Spring that presses a carbon on a motor's commutator and feeds it current.

- Axes: x and y across the rotor shaft from its centre; z = 0 at the face of the end cap's terminal holder, which stands 0.5 proud of the cap's floor; positive into the cap.
- Commutator 6 mm across. The carbon, 2.2 x 2.2, is centred on x = 0 and z = -1.55; its back lies at y = 5.4 when fitted.
- Terminal: flat face at x = 11.6, 3.6 wide about y = 0; the leaf is soldered to the side toward the shaft.
- Cap slot beside the terminal: 2 wide, 2.8 deep, with 0.2 mm for this part.
- All inside a bore of 28 mm.
- Contact force about 0.25 N, kept up as the carbon wears.
- 3 A peak, warm.
- 60,000 a year.

The force has to change little as the carbon wears, which calls for a long, soft spring that also conducts. Spring-hard phosphor bronze strip, blanked and bent once, does both.

The strip is 0.2 x 2.5 mm. From the terminal it runs up, turns on an inner radius of 1.5 and crosses behind the carbon. With the upright part bending too, it gives about 5.4 mm per newton. Bent 7° past square when free, its tip has 1.4 mm of travel to the fitted position, so it presses with 0.26 N. Half of that is left after 0.7 mm of wear, which limits the carbon's life. It is drawn as fitted, with the arm square.

Stress near the root is 0.26 N x 11.5 mm / 0.0167 mm³ = 180 MPa, well within spring-hard bronze. At 3 A the section carries 6 A/mm², briefly.

A tail 2 mm wide goes 2.5 into the cap's slot, which grips it beside the terminal.

The part in build123d (millimetres):

```python
"""Brush leaf. The spring arm, with a tail that goes into the cap beside the terminal.

Here z = 0 is the arm's edge away from the cap, which is z = -2.8 in the brief.
"""

from build123d import *

COMMUTATOR_D = 6
TERMINAL_X = 12
TERMINAL_W = 2
TERMINAL_T = 0.8
LEAF_Z = 17.7
LEAF_W = 2.5
LEAF_T = 0.2
LEAF_BEND_R = 1.5
LEAF_TIP = 1.8
LEAF_TAIL_END = 23
CARBON_H = 2.4
LEAF_Y = COMMUTATOR_D / 2 + CARBON_H
LEAF_X = TERMINAL_X - TERMINAL_T / 2 - LEAF_T

with BuildPart() as leaf:
    with BuildSketch() as strip:
        with BuildLine():
            Polyline((LEAF_X, -TERMINAL_W / 2), (LEAF_X + LEAF_T, -TERMINAL_W / 2), (LEAF_X + LEAF_T, LEAF_Y + LEAF_T),
                     (-LEAF_TIP, LEAF_Y + LEAF_T), (-LEAF_TIP, LEAF_Y), (LEAF_X, LEAF_Y), close=True)
        make_face()
        fillet(strip.vertices().sort_by_distance((LEAF_X + LEAF_T, LEAF_Y + LEAF_T, 0))[0], LEAF_BEND_R + LEAF_T)
        fillet(strip.vertices().sort_by_distance((LEAF_X, LEAF_Y, 0))[0], LEAF_BEND_R)
    extrude(amount=LEAF_W)
    with Locations((LEAF_X, 0)):
        Box(LEAF_T, TERMINAL_W, LEAF_TAIL_END - LEAF_Z, align=(Align.MIN, Align.CENTER, Align.MIN))

result = leaf.part
```
